- Holds one end of an open T10 belt, 32 mm wide, to a moving beam, and is drawn outward to tension it.
- Datum: the lands between the belt's teeth, on the belt's centre line, at the clamp's outer end.
- The beam's face, on which the clamp slides, lies 18 mm below the lands. One of the robot's two belt-driven beams supports only the half of the clamp to one side of the centre line.
- An M8 draw screw comes through the beam's end plate on the centre line, 10 mm below the lands.
- Two of the four clamps stand clear of that plate; on one of these a 6 mm pin, 16 mm to one side at the screw's height, keeps the clamp from turning.
- A pressure plate lies on the belt's back.
- Room to each side of the centre line: 27 mm.
- Belt pull: 1,420 N at peak.
- 600 a year, four to a robot.

Nine belt teeth share the pull, 1,420 / 9 = 158 N each. That makes the clamp 90 mm long. The tooth gaps all run across the belt, so they can be extruded: at 600 pieces a year a 6061 profile with nine gaps is sawn to 48 mm, and no tooth is ever milled. Each gap is 2.7 mm deep with 20 degree flanks and rounded corners.

The body is 18 mm thick, which fills the space down to the beam. Belt and draw screw pull 11 mm apart in height, a couple of about 16 N m, which the long base takes.

Six M4 threads stand 18.5 mm off the centre line. Their screws clear the belt by 0.5 mm a side and so keep it from wandering. The M8 thread is 24 mm deep. Every clamp gets the pin hole, so all four are alike.

CAD program (build123d, mm):

```python
"""Belt clamp."""

import math
from build123d import *

X = Vector(1, 0, 0)
Z = Vector(0, 0, 1)
DOWN = (Align.CENTER, Align.CENTER, Align.MAX)
LEAD_IN = 0.5
PITCH = {3: 0.5, 4: 0.7, 5: 0.8, 6: 1, 8: 1.25, 10: 1.5, 16: 2, 20: 2.5}
BELT_PITCH = 10
CLAMP_TEETH, CLAMP_W, CLAMP_T, CLAMP_DRAW_DROP = 9, 48, 18, 10
CLAMP_L = CLAMP_TEETH * BELT_PITCH
CLAMP_GROOVE, CLAMP_FLANK, CLAMP_ROUND = (3.5, 2.7), 20, 0.5  # the T10 gap: its floor and depth, the angle of its flanks, and the radius of its corners
CLAMP_PIN_Y = -16
CLAMP_PIN_DEPTH = 10
CLAMP_HOLES = [(x, y) for x in (18, 46, 74) for y in (-18.5, 18.5)]  # the screws also keep the belt from moving sideways


def frame(origin, z, x=None):
    return Plane(origin=origin, x_dir=x, z_dir=z).location


def spots(way, points):
    """Places on a face that looks along way."""
    return [frame(point, way) for point in points]


def level(points, z=0):
    return spots(Z, [(x, y, z) for x, y in points])


def drill(places, diameter, depth):
    with Locations(*places):
        Cylinder(diameter / 2, depth, align=DOWN, mode=Mode.SUBTRACT)


def tap(places, size, depth, pitch=None):
    """A blind thread, drilled three pitches deeper."""
    pitch = pitch or PITCH[size]
    drill(places, size, depth)
    drill(places, size - pitch, depth + 3 * pitch)


def funnel(places, diameter, depth):
    with Locations(*places):
        Cone(diameter / 2, diameter / 2 + depth, depth, align=DOWN, mode=Mode.SUBTRACT)


def seat(places, diameter, depth):
    """An H7 bore with a lead-in."""
    drill(places, diameter, depth)
    funnel(places, diameter, LEAD_IN)


def outline(corners, mode=Mode.ADD):
    """A polygon in the running sketch; a corner's third number is its radius."""
    points = [Vector(corner[:2]) for corner in corners]
    if sum(a.cross(b).Z for a, b in zip(points, points[1:] + points[:1])) < 0:
        corners, points = corners[::-1], points[::-1]
    face = Face(Wire.make_polygon(points))
    for corner, point in zip(corners, points):
        if len(corner) > 2 and corner[2]:
            face = face.fillet_2d(corner[2], [face.vertices().sort_by_distance(point)[0]])
    add(face, mode=mode)


CLAMP_DRAW = frame((0, 0, -CLAMP_DRAW_DROP), -X)
CLAMP_PIN = frame((0, CLAMP_PIN_Y, -CLAMP_DRAW_DROP), -X)  # the guide pin that keeps one of the two clamps clear of their end plates from turning


def clamp_section():
    """As it is extruded, with the belt's tooth gaps."""
    (floor, depth), lean = CLAMP_GROOVE, math.tan(math.radians(CLAMP_FLANK))
    gap = [(side * (floor / 2 + rise * lean), rise - depth, CLAMP_ROUND) for side, rise in ((-1, depth), (-1, 0), (1, 0), (1, depth))]
    teeth = [((k + 0.5) * BELT_PITCH + x, z, r) for k in range(CLAMP_TEETH) for x, z, r in gap]
    with BuildSketch() as section:
        outline([(0, 0, CLAMP_ROUND), *teeth, (CLAMP_L, 0, CLAMP_ROUND), (CLAMP_L, -CLAMP_T, CLAMP_ROUND), (0, -CLAMP_T, CLAMP_ROUND)])
    return section.sketch


with BuildPart() as clamp:
    extrude(Plane.XZ * clamp_section(), amount=CLAMP_W / 2, both=True)
    drill(level(CLAMP_HOLES), 4, CLAMP_T)
    tap([CLAMP_DRAW], 8, 24)
    seat([CLAMP_PIN], 6, CLAMP_PIN_DEPTH + 1)

result = clamp.part
```
